As a server tray slides home, this contact earths it to the busbar's cage, before any power contact touches. It sits on one side of a moulded connector: on an ear 8 mm thick and 27 mm high that reaches 30 mm from the middle (25.8 mm high where a seat is cut, 17 mm out), and along a nose whose side stands 9.2 mm from the middle and 30 mm ahead of the ear's face. Three grooves for spring fingers, 8.7 mm apart, run in that side from 5 mm ahead of the ear to the nose's end; they are 3.7 mm wide at the ear's end and 4.2 mm at the other. Their floors lie 8.05 mm from the middle at the ear's end, 7.85 mm at 21.3 mm ahead of the ear, and 6.6 mm at 26.8 mm. The cage's wall passes 10.0 mm from the middle, ±0.18, and must be touched before the cage's front comes within 18 mm of the ear. An M3 screw goes through the ear at 22.5 mm, in a 6.5 mm seat, and the tray's steel panel lies on the ear's face and must be bonded too. A window in the ear, centred 15.2 mm from the middle, must stay open over a width of 4.6 mm and a height of 5.4 mm. Number a year: 100,000, for parts at up to 105 °C.

One stamping can bond both the cage and the panel. It is phosphor bronze, 0.6 mm thick, nickel plated, from a progressive die.

The foot covers the ear's face and turns up along the nose into three fingers, 3.2 mm wide. Their crowns stand 10.8 mm from the middle and 21.8 mm ahead of the ear, so they touch in good time. The cage pushes each in by 0.8 mm; over the free 16.8 mm that gives 3EIδ/L³, about 3 N, at 280 MPa. Beyond the crown the tips turn back in, below the side of the nose, so that the cage's edge cannot catch them.

In the foot, two tongues are cut free and bent 2.3 degrees. They stand 0.4 mm proud and press on the panel. Two tabs, 5 mm wide, wrap the ear's top and bottom, and their lips are folded behind it after fitting, so no screw or rivet is needed to hold the contact.

The model, in FreeCAD:

```python
"""Ground contact."""

import math

import FreeCAD as App
import Part
from FreeCAD import Vector

clip_h = 27
nose_w = 18.4
nose_l = 30
groove_z = 5
ears_w, ear_t, ear_r = 60, 8, 3
screw_x = 22.5
seat_d = 6.5
box_w = 28
window_x = 15.2
window_w = 4.6
window_h = 5.4
ground_t, ground_r, ground_w, ground_pitch = 0.6, 1.2, 3.2, 8.7
foot_h, tab_x, tab_w, tab_r, lance_gap = 26, 17, 5, 1.8, 0.8
tongue_x, tongue_y, tongue_w, tongue_l = 16.6, 7.6, 3.6, 11.3
root_x, root_y = nose_w / 2 + ground_t + ground_r, ground_pitch + ground_w / 2
tab_y = clip_h / 2 - ground_t - tab_r - 0.4
foot_outline = [(root_x, 0), (ears_w / 2, 0), (ears_w / 2, foot_h / 2), (tab_x + tab_w / 2 + lance_gap, foot_h / 2),
                (tab_x + tab_w / 2 + lance_gap, tab_y), (tab_x - tab_w / 2, tab_y), (root_x, root_y)]
ground_runs = [ears_w / 2 - root_x, (-90, ground_r), 14, (-10, 2), 5.3, (35, 2), 4.4]  # crowns 10.8 from the middle: 3 N a finger
tongue_runs = [1, (2.3, 2), 10.2]  # stands 0.4 proud
tab_runs = [0.4, (-90, tab_r), ear_t - 2 * tab_r, (-90, tab_r), 1]

origin = Vector(0, 0, 0)
x_axis, y_axis, z_axis = Vector(1, 0, 0), Vector(0, 1, 0), Vector(0, 0, 1)


def strip_side(start, heading, runs, thick, offset):
    """Points along a bent strip, offset to the left of its middle line: two for the first run, then three a bend."""
    x, y = start
    a = math.radians(heading)
    points = [(x - offset * math.sin(a), y + offset * math.cos(a))]
    x, y = x + runs[0] * math.cos(a), y + runs[0] * math.sin(a)
    points.append((x - offset * math.sin(a), y + offset * math.cos(a)))
    for (angle, radius), length in zip(runs[1::2], runs[2::2]):
        r = math.copysign(radius + thick / 2, angle)
        cx, cy = x - r * math.sin(a), y + r * math.cos(a)
        for _ in range(2):
            a += math.radians(angle) / 2
            points.append((cx + (r - offset) * math.sin(a), cy - (r - offset) * math.cos(a)))
        x = cx + r * math.sin(a) + length * math.cos(a)
        y = cy - r * math.cos(a) + length * math.sin(a)
        points.append((x - offset * math.sin(a), y + offset * math.cos(a)))
    return points


def strip(start, heading, runs, thick, width):
    """A bent strip along XZ, centred on y = 0, whose middle line leaves start at heading."""
    left, right = [
        [Vector(x, -width / 2, z) for x, z in strip_side(start, heading, runs, thick, offset)]
        for offset in (thick / 2, -thick / 2)
    ]
    edges = []
    for side, corner in ((left, right[-1]), (right[::-1], left[0])):
        edges.append(Part.makeLine(side[0], side[1]))
        for i in range(2, len(side), 3):
            edges.append(Part.Arc(side[i - 1], side[i], side[i + 1]).toShape())
            edges.append(Part.makeLine(side[i + 1], side[i + 2]))
        edges.append(Part.makeLine(side[-1], corner))
    section = Part.Face(Part.Wire(edges))
    return section.extrude(Vector(0, width, 0))


def edges_along(shape, axis):
    """The edges of a straight-edged shape that run along axis."""
    return [e for e in shape.Edges if abs(e.tangentAt(e.FirstParameter).dot(axis)) > 0.999]


contact = strip((ears_w / 2, ground_t / 2), 180, ground_runs, ground_t, 2 * root_y)
grooves = []
for y in (-ground_pitch / 2, ground_pitch / 2):
    groove_w = ground_pitch - ground_w
    groove = Part.makeBox(box_w, groove_w, nose_l, Vector(0, y - groove_w / 2, groove_z))
    grooves.append(groove.makeFillet(1.5, edges_along(groove, x_axis)))

foot_points = [Vector(x, y, 0) for x, y in foot_outline]
foot = Part.Face(Part.makePolygon(foot_points + foot_points[:1])).extrude(Vector(0, 0, ground_t))
foot = foot.fuse(foot.mirror(origin, y_axis)).removeSplitter()
foot = foot.makeFillet(
    ear_r - 0.5,
    [e for e in edges_along(foot, z_axis) if e.CenterOfMass.x > ears_w / 2 - 0.1],
)
contact = contact.cut(grooves).fuse(foot).removeSplitter()

lances = []
for y in (-tongue_y, tongue_y):
    lance_w = tongue_w + 2 * lance_gap
    lance = Part.makeBox(tongue_l + lance_gap, lance_w, ground_t, Vector(tongue_x, y - lance_w / 2, 0))
    lances.append(lance.makeFillet(
        1.5 + lance_gap,
        [e for e in edges_along(lance, z_axis) if e.CenterOfMass.x > tongue_x + tongue_l],
    ))
seat = Part.makeCylinder(seat_d / 2, ground_t, Vector(screw_x, 0, 0))
window = Part.makeBox(window_w, window_h, ground_t, Vector(window_x - window_w / 2, -window_h / 2, 0))
window = window.makeFillet(0.5, edges_along(window, z_axis))
contact = contact.cut(lances + [seat, window])

# Tongues that press on the tray's panel
tongue = strip((tongue_x, ground_t / 2), 0, tongue_runs, ground_t, tongue_w)
tongue = tongue.makeFillet(
    1.5,
    [e for e in tongue.Edges if e.CenterOfMass.x > tongue_x + tongue_l - 0.5 and e.Length < 1],
)
contact = contact.fuse([tongue.translated(Vector(0, y, 0)) for y in (-tongue_y, tongue_y)])

# Tabs that are folded round the ear
tab = strip((tab_y, ground_t / 2), 0, tab_runs, ground_t, tab_w)
contact = contact.fuse([
    tab.rotated(origin, z_axis, angle).translated(Vector(tab_x, 0, 0))
    for angle in (-90, 90)
])

result = contact.removeSplitter()
Part.show(result)
```
